This is the body of the magnifier through which a navigator reads a sextant's vernier. It carries two plano-convex lenses, 10 mm across, 1.5 mm thick at the edge and of 55 mm focal length, curved sides facing, and should magnify about seven times. Each lens is held by a ring with an M11 x 0.5 thread, 3 mm long. The tube turns in a holder to focus. From the face of the arm that bears it, the holder has an M16 x 0.5 thread from -3.5 to 2 mm and a 17.06 mm bore from 2 to 12.5 mm; the tube must be free to go 2 mm down from its focus. Below the holder, two brackets limit its swing along the vernier, so it should be at most 14.5 mm across there. Finger pressure reaches 15 N. Salt air, 200 a year.

The magnification fixes the length. With the tube 30 mm long, the curved faces of the lenses stand 20.5 mm apart. The pair then has a focal length of 55²/(110 - 20.5) = 34 mm and magnifies 250/34, about 7.4 times.

The tube is turned from C360 brass bar. The upper part is 17 mm across and slides in the holder's bore. Its shoulder stands 2 mm above the holder's step, which gives the travel downward. The M16 x 0.5 thread follows, and below it the tube narrows to 13 mm, to pass through the holder's thread and leave room to swing between the brackets.

Both ends are alike inside: an M11 x 0.5 thread 3.6 mm deep, then a lens seat 4.4 mm from the end. That depth is 0.2 mm short of what ring and lens take up, so each ring clamps its lens before its own shoulder touches. The lenses rest on the edges of the 8.5 mm bore between the seats.

CAD program (OpenSCAD, mm):

```openscad
// Lens tube.

$fn = 96;

FINE = 0.5; // pitch of the magnifier's threads
HOLDER_LOW = -3.5;
TUBE_D = 17;
TUBE_THREAD = 16;
TUBE_LOW = -10.5;
TUBE_STEP = 4;
TUBE_TOP = 19.5;
CELL_D = 13;
// the rings clamp their lenses before their shoulders seat
CELL_THREAD = 11;
CELL_L = 3;
CELL_TAP = 3.6;
CELL_GAP = 0.2;
LENS_D = 10;
LENS_EDGE = 1.5;
LENS_F = 55;
LENS_STOP = 8.5;
GLASS_INDEX = 1.517;
LENS_R = (GLASS_INDEX - 1) * LENS_F;
EPS = 0.01;

function relief(pitch) = max(1.5 * pitch, 1);

// Half section of a thread from its shoulder to its tip: relief, thread, chamfer. A negative length points down.
function stud(d, shoulder, length, pitch) =
    let (
        way = sign(length),
        root = d / 2 - 0.65 * pitch,
        start = shoulder + way * relief(pitch),
        tip = shoulder + length
    )
    [[root, shoulder], [root, start], [d / 2, start], [d / 2, tip - way * 0.65 * pitch], [root, tip]];

function sag(r) = LENS_R - sqrt(pow(LENS_R, 2) - pow(r, 2));

LENS_SEAT = CELL_L - CELL_GAP + LENS_EDGE + sag(LENS_D / 2) - sag(LENS_STOP / 2);

// Lens seat and tapped bore, going down from z = 0.
module cell_bore() {
    translate([0, 0, -LENS_SEAT])
        cylinder(d = CELL_THREAD - FINE, h = LENS_SEAT + EPS);
    translate([0, 0, -CELL_TAP])
        cylinder(d = CELL_THREAD, h = CELL_TAP + EPS);
}

module tube() {
    difference() {
        rotate_extrude()
            polygon([
                [LENS_STOP / 2, TUBE_TOP], [TUBE_D / 2, TUBE_TOP], [TUBE_D / 2, TUBE_STEP],
                each stud(TUBE_THREAD, TUBE_STEP, HOLDER_LOW - TUBE_STEP, FINE),
                [CELL_D / 2, HOLDER_LOW], [CELL_D / 2, TUBE_LOW], [LENS_STOP / 2, TUBE_LOW]
            ]);
        translate([0, 0, TUBE_TOP])
            cell_bore();
        translate([0, 0, TUBE_LOW])
            mirror([0, 0, 1])
                cell_bore();
    }
}

tube();
```
